A micro servo's motor needs its pinion. The shaft is 0.8 mm, round up to z = 0.9 and with a 0.15 mm flat from there to its tip at z = 1.75. It stalls at 1.34 N mm and idles at up to 23,000 rpm, both ways.

The pinion drives a nylon wheel 5 mm away: 42 teeth, module 0.2, 20°, 8.6 mm across, from z = 0.05 to 0.70. The reduction is 5.25:1. The wheel is already lying loose on its pin when the pinion is pressed on from above. Another wheel passes over the shaft's end at z = 1.95.

The mesh is greased. 500,000 a year.

A ratio of 5.25 on 42 teeth means 8 teeth, only 2.16 mm across the tips. Between their roots and the shaft just 0.24 mm is left, and a press fit there would keep that thin rim under constant tension.

So the grip moves to a collar above the teeth, 3 mm across and 0.85 mm high. Its bore is 0.03 mm tight and has the shaft's flat, which carries the torque. Under the teeth the bore is 0.02 mm free. The collar overhangs the driven wheel with 0.2 mm between them, and the wheel above keeps the pinion from walking off.

The teeth's lower ends have chamfers 0.3 mm deep and 0.15 mm high, which turn the loose wheel into mesh as the pinion comes down.

It is moulded in acetal, which runs well on the nylon wheel. The gate breaks off in a well in the collar's top, opposite the flat.

The model, in OpenSCAD:

```openscad
// Motor pinion. Origin: the lower end of its teeth. The shaft's flat drives the collar and stops it; the third gear's wheel lies over it and keeps it on.

$fn = 96;
eps = 0.01;

MOTOR_CENTRES = 5;  // gear pin to motor
LEAD_IN = 0.15;
// motor pinion to first gear
MODULE = 0.2;
TEETH = 8;
TOOTH = 0.39;
PINION_D = 2.16;
WHEEL_D = 8.6;
PRESSURE_ANGLE = 20;
ROOT_CLEARANCE = 0.3;
BORE_LEAD_IN = 0.1;
GATE_D = 0.5;
GATE_PIP = 0.3;
WELL_D = 1;
WELL_DEPTH = 0.35;
// motor pinion
COLLAR_D = 3;
COLLAR_H = 0.85;
PINION_H = 0.9;
PINION_GATE_R = 1.25;
// only its collar grips the shaft; under the teeth the bore is free
PINION_PRESS = 0.03;
PINION_SLIP = 0.02;
MOTOR_SHAFT_D = 0.8;
MOTOR_FLAT = 0.15;

tip_r = PINION_D / 2;
top = PINION_H + COLLAR_H;

function polar(r, angle) = [r * cos(angle), r * sin(angle)];

// In degrees, as all angles here.
function involute(angle) = tan(angle) * 180 / PI - angle;

function base_radius(m, teeth) = m * teeth / 2 * cos(PRESSURE_ANGLE);

function bezier(a, b, c, d, t) =
    pow(1 - t, 3) * a + 3 * t * pow(1 - t, 2) * b + 3 * t * t * (1 - t) * c + pow(t, 3) * d;

// The end of a shaft with a flat toward +x.
module keyed_outline(d, flat, grow = 0) {
    difference() {
        circle(d / 2 + grow);
        translate([d / 2 - flat + grow, -d])
            square([d, 2 * d]);
    }
}

// A disc less its tooth gaps: involute flanks down to foot_r, which run on smoothly into a round root.
module toothed_outline(m, teeth, tooth, tip_r, foot_r, root_r, first_gap) {
    base_r = base_radius(m, teeth);
    end_r = tip_r + 0.1 * m;
    steps = 16;

    function half_gap(r) =
        (180 - tooth / m * 180 / PI) / teeth - involute(PRESSURE_ANGLE) + involute(acos(base_r / r));

    radii = [for (k = [0:steps]) foot_r + (end_r - foot_r) * pow(k / steps, 1.5)];
    foot = polar(foot_r, half_gap(foot_r));
    x = foot[0];
    y = foot[1];
    drop = 4 / 3 * (x - root_r);
    narrow = y - drop * tan(half_gap(foot_r) + acos(base_r / foot_r));

    difference() {
        circle(tip_r);
        for (i = [0:teeth - 1])
            rotate(first_gap + i * 360 / teeth)
                polygon(concat(
                    [for (r = radii) polar(r, half_gap(r))],
                    [[tip_r + m, 0]],
                    [for (k = [steps:-1:0]) polar(radii[k], -half_gap(radii[k]))],
                    [for (k = [1:steps - 1])
                        bezier([x, -y], [x - drop, -narrow], [x - drop, narrow], [x, y], k / steps)]
                ));
    }
}

module pinion_outline() {
    toothed_outline(MODULE, TEETH, TOOTH, tip_r,
        foot_r = base_radius(MODULE, TEETH),
        root_r = MOTOR_CENTRES - WHEEL_D / 2 - ROOT_CLEARANCE * MODULE,
        first_gap = 180 / TEETH);
}

// The cone that eases the mouth of a hole at z = 0; the hole runs up from there.
module lead_in(d, size = BORE_LEAD_IN) {
    translate([0, 0, -eps])
        cylinder(h = 2 * size + eps, r1 = d / 2 + size + eps, r2 = d / 2 - size);
}

// A well in the face z = 0, with the pip that its gate leaves.
module gate_well() {
    difference() {
        translate([0, 0, -eps])
            cylinder(h = WELL_DEPTH + eps, r1 = WELL_D / 2 + eps / 4, r2 = WELL_D / 2 - WELL_DEPTH / 4);
        translate([0, 0, WELL_DEPTH - GATE_PIP])
            rotate(180 / $fn)
                cylinder(h = GATE_PIP + eps, d = GATE_D);
    }
}

module toothed_end() {
    difference() {
        linear_extrude(PINION_H + eps)
            pinion_outline();
        // the teeth's chamfered ends turn the loose first gear into mesh
        rotate_extrude()
            polygon([
                [tip_r - 2 * LEAD_IN, -eps],
                [tip_r + 2 * LEAD_IN, -eps],
                [tip_r + 2 * LEAD_IN, 2 * LEAD_IN],
                [tip_r - 2 * LEAD_IN, 0]
            ]);
    }
}

difference() {
    union() {
        toothed_end();
        translate([0, 0, PINION_H])
            cylinder(h = COLLAR_H, d = COLLAR_D, $fn = 384);
    }
    translate([0, 0, -eps])
        cylinder(h = PINION_H + eps, d = MOTOR_SHAFT_D + PINION_SLIP);
    lead_in(MOTOR_SHAFT_D + PINION_SLIP, BORE_LEAD_IN / 2);
    translate([0, 0, -eps])
        linear_extrude(top + 2 * eps)
            keyed_outline(MOTOR_SHAFT_D, MOTOR_FLAT, -PINION_PRESS / 2);
    translate([-PINION_GATE_R, 0, top])
        rotate([180, 0, 0])
            gate_well();
}
```
